The rear end of a robot's forearm is a fork, and a drive link pushes and pulls it through this pin.

Measured from the fork's outer right face:
- Fork walls at 0 to 40 and 184 to 224 mm, each with a 70 mm bore; six M6 threads on a 100 mm circle in the right face.
- Two bearings 32012 (60 x 95 x 23) side by side from 89 to 135 mm, in the link's eye. The abutment may be 67 mm across at most for the first 4 mm, to clear the cage.
- A 70 mm lip seal, its lip at 80.5 mm.
- A separate sleeve fills the left side, from the bearings to an M55 x 2 locknut whose face is at 226 mm. The nut is 11 mm thick.

Peak link force: 73 kN, reversing. The pin must not turn in the fork. It works in dust; 60 are needed a year.

The pin goes in from the right, so its diameters step down toward the left: 69.96 mm through the right wall and under the seal, 59.98 mm under the bearings and most of the sleeve, then the M55 x 2 thread.

Each fork wall takes half of the 73 kN. From the middle of a wall to the middle of the nearer bearing is 80.5 mm, so the pin bends with 36.5 x 80.5 = 2,940 N m. At 60 mm that is 139 MPa. The force reverses, so I turn the pin from heat-treated 42CrMo4 and grind the bearing seat. The land under the seal is ground too, as turning marks would wear the lip and let dust in.

The shoulder stands 89 mm from the head. Its first 4 mm are cut down to 67 mm for the cage; it then widens and reaches full size 83 mm from the head, before the seal's lip. At the corner between the bearing seat and the shoulder the pin bends with 36.5 x 69 = 2,520 N m, which is 119 MPa. A sharp corner more than triples that, to over 357 MPa, and at this thickness the steel bears about 320 reversing, so a crack could start. The corner therefore has a radius of 1 mm, polished, which raises the stress about 2.5 times, to 298 MPa. The bearing's corner of 1.5 mm is at its wide end, and the narrow end that stands here may have a smaller one. So the radius is sunk 1 mm into the shoulder's face, and the bearing rests on the flat outside it, from 63 to 66 mm across. The head is a flat flange, 116 mm across and 10 mm thick. Six M6 screws through it keep the pin from turning and from sliding out.

The part in CadQuery (millimetres):

```python
"""Tail pin. The fork's outer right face is z = 0: the head stands on it, and the brief's distances run toward -Z."""

import cadquery as cq

EDGE = 0.5
PLAY = 0.04  # off the shaft of a slip fit
CLEARANCE = 6.6  # M6
TAIL_OUT = 112
LINK_EYE_HALF = 27

# 32012, KM11
BORE, SHOULDER_D, RELIEF, SLEEVE, SPIGOT = 60, 67, 4, 70, 4
THREAD, PITCH, NUT_T = 55, 2, 11

MEDIUM_HEAD_PCD = 100
HEAD_D, HEAD_T = 116, 10
LINK_CONE = LINK_EYE_HALF - SPIGOT
SLEEVE_PROUD = 2
CORNER_R, RECESS_D = 1, 63  # polished radius between bearing seat and shoulder, sunk into the shoulder's face to clear the bearing's corner

shoulder = -(TAIL_OUT - LINK_CONE)
nut_at = -(2 * TAIL_OUT + SLEEVE_PROUD)
tip = nut_at - NUT_T - 2
run_out = nut_at + 2.5 * PITCH

seat, root = BORE - PLAY / 2, shoulder + CORNER_R
land = SLEEVE - PLAY

pin = (
    cq.Workplane("XZ")
    .moveTo(0, tip)
    # thread
    .lineTo(THREAD / 2 - 1.3, tip)
    .lineTo(THREAD / 2, tip + 1.3)
    .lineTo(THREAD / 2, run_out)
    # bearing seat
    .lineTo(seat / 2 - EDGE, run_out)
    .lineTo(seat / 2, run_out + EDGE)
    .lineTo(seat / 2, root - CORNER_R)
    .tangentArcPoint((CORNER_R, CORNER_R))
    .lineTo(RECESS_D / 2 - 0.3, root)
    .lineTo(RECESS_D / 2, shoulder)
    # from the cone's face, under its cage, up to the seal's land
    .lineTo(SHOULDER_D / 2 - EDGE, shoulder)
    .lineTo(SHOULDER_D / 2, shoulder + EDGE)
    .lineTo(SHOULDER_D / 2, shoulder + RELIEF)
    .lineTo(land / 2, shoulder + RELIEF + 2)
    .lineTo(land / 2, 0)
    # head
    .lineTo(HEAD_D / 2 - EDGE, 0)
    .lineTo(HEAD_D / 2, EDGE)
    .lineTo(HEAD_D / 2, HEAD_T - EDGE)
    .lineTo(HEAD_D / 2 - EDGE, HEAD_T)
    .lineTo(0, HEAD_T)
    .close()
    .revolve(360, (0, 0, 0), (0, 1, 0))
)

result = (
    pin.faces(">Z")
    .workplane(origin=(0, 0, HEAD_T))
    .polarArray(MEDIUM_HEAD_PCD / 2, 0, 360, 6)
    .hole(CLEARANCE, HEAD_T + 1)
)
```
